The fan of our window robot blows its damp air out through two openings in a round turret, and each opening needs an outlet piece. Measure heights from the pane and depths from the turret's axis.

The opening is 54 mm wide at its sill, at height 68.8, and 51.4 mm at height 98.2, with an arched top reaching 101. Its edges taper inward by 1 degree. The turret is a cone with a 2.2 mm wall: outside radius 41.6 at height 101, and 6.3 degrees of slope, so wider below. At its foot it blends into a deck at about 68.5. Behind the opening stands the fan motor, radius 18.

The piece goes in from outside and must stay put when someone grabs the turret. People see it up close, so no gap should show down the sides. We need 100,000 a year.

An outlet that stays in by itself and shows no gap suggests a moulded ABS piece with its own catches. I taper it like the opening, with 0.15 mm of play all round, so it slides in and comes to rest without forcing.

The face stands 1.3 mm proud of the turret, and a flange laps about 1 mm over each side to cover the gap. At the foot an apron reaches out to radius 49, over the blend between turret and deck.

The air leaves through one slot, a little over 40 mm wide, at the bottom of a funnel made of a ramp, two cheeks and a brow. A curved wall about 2 mm thick closes the funnel above the slot. Two catches, each 10 mm wide, hook about 0.55 mm behind the turret's wall at the arch and at the sill. The back is cored out, so the walls stay thin and the mould parts round the edge of the face. The catches would lock the piece in the mould's back half, so it needs two small slides: one draws upward off the catch at the arch, the other downward off the catch at the sill.

CAD program (build123d, mm):

```python
"""Exhaust insert."""

import math
from build123d import *

UP = (Align.CENTER, Align.CENTER, Align.MIN)
CUT, KEEP = Mode.SUBTRACT, Mode.INTERSECT


def tan(angle):
    return math.tan(math.radians(angle))


HEIGHT = 115.5
TURRET_R, TURRET_DRAFT = 40, 6.3
SILL_Z, VENT_CORNER_Z, VENT_TOP_Z = 68.8, 98.2, 101
VENT_FOOT_X, VENT_HEAD_X, VENT_BACK_Y = 27, 25.7, -27
VENT_PROUD, VENT_FLANGE, APRON_R = 1.3, 1.3, 49
BAFFLE_R, BAFFLE_T, SLOT_TOP_Z, THROAT_Y = 38.5, 1.8, 86.4, -29.5
SLOT_HEAD_X, SLOT_FOOT_X = 21.4, 20.2
VENT_PLAY = 0.15                             # all round; the insert tapers inward as its opening does
BARB_W, BARB_H, TOP_CATCH_Y, SILL_CATCH_Y = 10, 0.55, -38.9, -43.1   # sill and apron spring 1.2 mm under 30 N to let them in


def post(r, root, tip, mode=Mode.ADD, draft=1):
    """A boss or cored hole of radius r at its tip, wider toward its root by the draft."""
    wide = r + abs(tip - root) * tan(draft)
    with Locations((0, 0, min(root, tip))):
        Cone(*((wide, r) if tip > root else (r, wide)), abs(tip - root), align=UP, mode=mode)


def slab(x0, x1, y0, y1, z0, z1, mode=Mode.ADD):
    with Locations(((x0 + x1) / 2, (y0 + y1) / 2, (z0 + z1) / 2)):
        Box(abs(x1 - x0), abs(y1 - y0), abs(z1 - z0), mode=mode)


def outline(points, plane=Plane.XY, radius=0):
    """A closed polygon; a third number in a point rounds that corner."""
    with BuildSketch(mode=Mode.PRIVATE) as sketch:
        with BuildLine():
            Polyline([p[:2] for p in points], close=True)
        make_face()
        for x, y, *r in points:
            if r or radius:
                fillet(sketch.vertices().sort_by_distance((x, y, 0))[0], r[0] if r else radius)
    face = sketch.sketch.face()
    return plane * (face if face.normal_at().Z > 0 else -face)


def turned(points, mode=Mode.ADD):
    """Revolves a section of (r, z) points about z."""
    revolve(outline(points, Plane.XZ), Axis.Z, mode=mode)


def turret_r(z):
    return TURRET_R + (HEIGHT - z) * tan(TURRET_DRAFT)


def vent_prism(grow, draft, mode=Mode.ADD):
    """The insert's outline drawn along y; a positive draft widens it outward."""
    sections = []
    for y in (-60, -20):
        more = grow + (-42 - y) * tan(draft)
        head, foot = VENT_HEAD_X + VENT_FLANGE + more, VENT_FOOT_X + VENT_FLANGE + more
        with BuildSketch(Plane.XZ.offset(-y), mode=Mode.PRIVATE) as section:
            with BuildLine():
                arch = ThreePointArc((-head, VENT_CORNER_Z + more), (0, VENT_TOP_Z + more), (head, VENT_CORNER_Z + more))
                Polyline(arch @ 1, (foot, SILL_Z - more), (-foot, SILL_Z - more), arch @ 0)
            make_face()
            fillet(section.vertices().group_by(Axis.Y)[-1], 2.6 + more)
        sections.append(section.sketch)
    loft(sections, ruled=True, mode=mode)


def between_jambs(grow, mode):
    """What lies between the sides of the turret's opening."""
    lean = (VENT_FOOT_X - VENT_HEAD_X) / (VENT_CORNER_Z - SILL_Z)
    sections = []
    for y in (-61, -19):
        low, high = (VENT_FOOT_X + grow - (z - SILL_Z) * lean + (-35 - y) * tan(1) for z in (55, 115))
        sections.append(outline([(-low, 55), (low, 55), (high, 115), (-high, 115)], Plane.XZ.offset(-y)))
    loft(sections, ruled=True, mode=mode)


def turret_seat(proud):
    """The turret's cone and the blend at its root, that much proud."""
    turned([(0, 58), (APRON_R + 3, 58), (APRON_R + 3, SILL_Z - 1.2 + proud), (turret_r(70) + proud, 69.7 + proud, 3.6), (turret_r(112) + proud, 112), (0, 112)])


def vent_scoop():
    """The funnel that leads to the slot: a ramp, two cheeks and a brow, less the curved baffle."""
    with BuildPart() as baffle:
        post(BAFFLE_R, 110, 70, draft=0.5)
        loft([outline([(-SLOT_FOOT_X - more, 76), (SLOT_FOOT_X + more, 76), (SLOT_HEAD_X + more, SLOT_TOP_Z + more, 1.5), (-SLOT_HEAD_X - more, SLOT_TOP_Z + more, 1.5)],
                      Plane.XZ.offset(-y)) for y, more in ((-45, 0.2), (-25, -0.1))], ruled=True, mode=CUT)
        slab(-SLOT_FOOT_X, SLOT_FOOT_X, -45, -25, 70, 76, CUT)
    with BuildPart() as part:
        extrude(outline([(-20, 89.4), (-52, 101), (-52, 70.9), (-42, 71.9, 15), (-20, 82.8)], Plane.YZ), 40, both=True)
        extrude(outline([(-15.2, -20), (-35, -52), (35, -52), (15.2, -20)]), 120, mode=KEEP)
        fillet([e for e in part.edges() if abs(e.center().X) > 10 and e.bounding_box().size.Y > 1], 1.5)
        slab(-40, 40, THROAT_Y, 0, 60, 110, CUT)
        add(baffle.part, mode=CUT)
    return part.part


def vent_front(inset=0):
    """The insert's face and apron as a body of revolution, or what lies that far behind them."""
    proud = VENT_PROUD - inset
    turned([(0, 60), (APRON_R - inset, 60), (APRON_R - inset, SILL_Z + 1.7 - inset), (turret_r(72) + proud, 71.9 - inset, 3), (turret_r(110) + proud, 110), (0, 110)])


def vent_back():
    """All that is cored from behind the insert"""
    with BuildPart() as part:
        turret_seat(0.05)
        between_jambs(-VENT_PLAY, CUT)   # leaves the rebates behind the two flanges
        slab(-40, 40, VENT_BACK_Y, 0, 60, 110)
        post(BAFFLE_R - BAFFLE_T, 110, 80, draft=0.2)
        extrude(outline([(-22.4, THROAT_Y - 0.1), (22.4, THROAT_Y - 0.1), (23, 0), (-23, 0)], Plane.XY.offset(60)), 50)
        loft([outline([(-x, z0), (x, z0), (x, z1), (-x, z1)], Plane.XZ.offset(-y)) for y, x, z0, z1 in
              ((-38.5, 21.5, SILL_Z + 1.8, SILL_Z + 3), (THROAT_Y + 0.5, 21.9, SILL_Z + 1.65, SILL_Z + 7.4))], ruled=True)   # under the ramp
    return part.part


scoop, back = vent_scoop(), vent_back()
top, low = VENT_TOP_Z, SILL_Z
with BuildPart() as part:
    vent_front()
    vent_prism(-VENT_PLAY, 1, KEEP)
    fillet([e for e in part.edges() if e.bounding_box().max.Y < -25 and e.bounding_box().max.Z > 90], 0.9)   # the frame's outer edge
    add(back, mode=CUT)
    add(scoop, mode=CUT)
    fillet([e for e in part.edges(Select.LAST) if e.center().Z > SLOT_TOP_Z and abs(e.center().X) < 5 and e.center().Y < -BAFFLE_R - 2], 1)   # all round the funnel's mouth
    # Lead-ins at the back, and catches behind the arch and behind the sill
    extrude(outline([(VENT_BACK_Y - 3, VENT_CORNER_Z + 0.6), (VENT_BACK_Y, VENT_CORNER_Z - 1.5), (VENT_BACK_Y, top), (VENT_BACK_Y - 3, top)], Plane.YZ), 40, both=True, mode=CUT)
    chamfer([e for e in part.faces().sort_by(Axis.Y)[-2:].edges() if abs(e.center().X) > VENT_HEAD_X - 0.2 or e.center().Z < low + 1], 0.4)
    extrude(outline([(TOP_CATCH_Y, top - 1), (TOP_CATCH_Y, top + BARB_H), (TOP_CATCH_Y + 0.4, top + BARB_H), (-36.8, top - 0.4), (-36.8, top - 1)], Plane.YZ), BARB_W / 2, both=True)
    extrude(outline([(SILL_CATCH_Y, low + 1), (SILL_CATCH_Y, low - BARB_H), (SILL_CATCH_Y + 0.5, low - BARB_H), (-36, low + 0.4), (-36, low + 1)], Plane.YZ), BARB_W / 2, both=True)

result = part.part
```
